- Holds the root of a hollow rubber finger against a bracket.
- Datum: cover's underside and the bracket's outer face; x away from the bracket, z up.
- Finger: a heel 22 mm wide and 24 mm deep stands on z = 2 mm. Its neck, 19.4 mm wide and 19 mm deep from x = 0, leaves downwards.
- Plug above the heel: 21.5 mm wide, to x = 24 mm and z = 21.75 mm. Its 8.8 mm spigot points along x at z = 16 mm and ends at x = 26.7 mm; an air fitting must seat on it alone.
- Bracket: 27 mm wide, 5.5 mm thick, with M3 threads 17 mm apart at z = 29 mm. At its foot a tongue 19 mm wide stands between notches 8.8 mm high. Its head juts out over the cover to x = 16.5 mm, with its underside at z = 34.5 mm.
- Loads: 100 N by hand; up to 43 N from air, pulling the finger down.
- The finger must be replaceable. 1,800 a year.

Rubber can't be bolted, so I trap it. The cover is a box milled from 6061-T6, open towards the bracket, and the finger slides in from that side.

- The pocket is 22 × 20 mm and 24 mm deep, with 3.5 mm corners for the cutter. A slot in the 2 mm floor passes the neck. The heel rests on a flat 4.7 mm ledge at the rear. At the sides it rests on what the slot leaves of the pocket's round corners: 1.3 mm wide, and sloping at 39° or more.
- A 45° lead-in round the upper part of the mouth eases the plug in.
- The rear wall ends at 26.5 mm, so the spigot stands 0.2 mm proud and the fitting never touches the cover.
- An ear above the box, 7 mm thick, takes two countersunk M3 × 12 screws. They reach 5 mm into the bracket.
- Two lugs at the foot straddle the tongue, with 0.2 mm each side over their lowest 2.8 mm; above that the pocket's cut relieves them. They take sideways pushes low down, far from the screws.
- Outer corners are rounded to 3 mm for hands and wiping.

The part in build123d (millimetres):

```python
"""Cover."""

from build123d import *

M3_CLEAR = 3.4
M3_HEAD = 6.72  # ISO 10642
LEAD_IN = 0.3
LEG_T = 5.5
TONGUE_W = 19
COVER_W, COVER_D, COVER_H, COVER_R = 25, 26.5, 24.5, 3
EAR_T, EAR_H, EAR_BLEND = 7, 33.5, 1
EAR_SCREW_PITCH = 17
EAR_SCREW_Z = 29
LUG_H, LUG_R, LUG_GAP, LUG_STEP = 8.5, 2, TONGUE_W + 0.4, 0.2
PORT_Z = 16
POCKET_W, POCKET_D, POCKET_H, POCKET_R, FLOOR_T = 22, 24, 20, 3.5, 2
BOSS_HOLE_D, LEAD_IN_FROM = 9, 14.5
NECK_W, NECK_D, NECK_PLAY = LUG_GAP, 19, 0.3
POCKET_Z = FLOOR_T + POCKET_H / 2
HIGH = (Align.CENTER, Align.CENTER, Align.MAX)


def rounded_outline(corners, plane=Plane.XY):
    """A face through corners (x, y, radius)."""
    face = Face(Wire.make_polygon([(x, y, 0) for x, y, _ in corners]))
    if face.normal_at().Z < 0:
        face = -face
    for x, y, r in corners:
        if r:
            face = face.fillet_2d(r, [face.vertices().sort_by_distance((x, y, 0))[0]])
    return plane * face


side_view = [(-LEG_T, 0, LUG_R), (COVER_D + 1, 0, 0), (COVER_D + 1, EAR_H, 0), (0, EAR_H, 0), (0, LUG_H, LUG_R), (-LEG_T, LUG_H, LUG_R)]
with BuildPart() as cover:
    # The box stands on an oversize slab, so that the blend runs right round its top
    with BuildSketch(Plane.YZ.offset(-LEG_T)):
        with Locations((0, EAR_H / 2)):
            Rectangle(2 * COVER_W, 2 * EAR_H)
    extrude(amount=LEG_T + EAR_T)
    with BuildSketch(Plane.YZ.offset(EAR_T)):
        with Locations((0, COVER_H / 2)):
            RectangleRounded(COVER_W, COVER_H, COVER_R)
    extrude(amount=COVER_D - EAR_T)
    fillet(cover.faces().sort_by(Axis.X)[-1].edges(), COVER_R)
    fillet(cover.faces().filter_by(Axis.X).sort_by(Axis.X)[1].inner_wires()[0].edges(), EAR_BLEND)
    with BuildSketch(Plane.YZ):
        with Locations((0, EAR_H / 2)):
            RectangleRounded(COVER_W, EAR_H, COVER_R)
    extrude(amount=COVER_D, both=True, mode=Mode.INTERSECT)
    extrude(rounded_outline(side_view, Plane.XZ), COVER_W, both=True, mode=Mode.INTERSECT)
    with BuildSketch(Plane.YZ):
        Rectangle(LUG_GAP, 2 * EAR_H)
        with GridLocations(COVER_W, 0, 2, 1):
            Rectangle(2 * LUG_STEP, 2 * EAR_H)
    extrude(amount=-LEG_T, mode=Mode.SUBTRACT)
    # Pocket for heel and plug; the lugs' inner faces are relieved with it
    with BuildSketch(Plane.YZ.offset(-LEG_T)):
        with Locations((0, POCKET_Z)):
            RectangleRounded(POCKET_W, POCKET_H, POCKET_R)
    extrude(amount=LEG_T + POCKET_D, mode=Mode.SUBTRACT)
    with BuildSketch(Plane.YZ):
        with Locations((0, POCKET_Z)):
            RectangleRounded(POCKET_W + 2 * LEAD_IN, POCKET_H + 2 * LEAD_IN, POCKET_R + LEAD_IN)
        split(bisect_by=Plane.XZ.offset(-LEAD_IN_FROM), keep=Keep.BOTTOM)
    extrude(amount=2 * LEAD_IN, taper=45, mode=Mode.SUBTRACT)
    with BuildSketch(Plane.YZ):
        Rectangle(NECK_W, POCKET_H)
    extrude(amount=NECK_D + NECK_PLAY, mode=Mode.SUBTRACT)
    with Locations(Plane.YZ.offset(COVER_D)), Locations((0, PORT_Z)):
        Hole(BOSS_HOLE_D / 2, COVER_D - POCKET_D)
    with BuildSketch(Plane.YZ):
        with Locations((0, EAR_SCREW_Z)), GridLocations(EAR_SCREW_PITCH, 0, 2, 1):
            Circle(M3_CLEAR / 2)
    extrude(amount=EAR_T, mode=Mode.SUBTRACT)
    with Locations(Plane.YZ.offset(EAR_T)), Locations((0, EAR_SCREW_Z)), GridLocations(EAR_SCREW_PITCH, 0, 2, 1):
        Cone(0, M3_HEAD / 2, M3_HEAD / 2, align=HIGH, mode=Mode.SUBTRACT)

result = cover.part
```
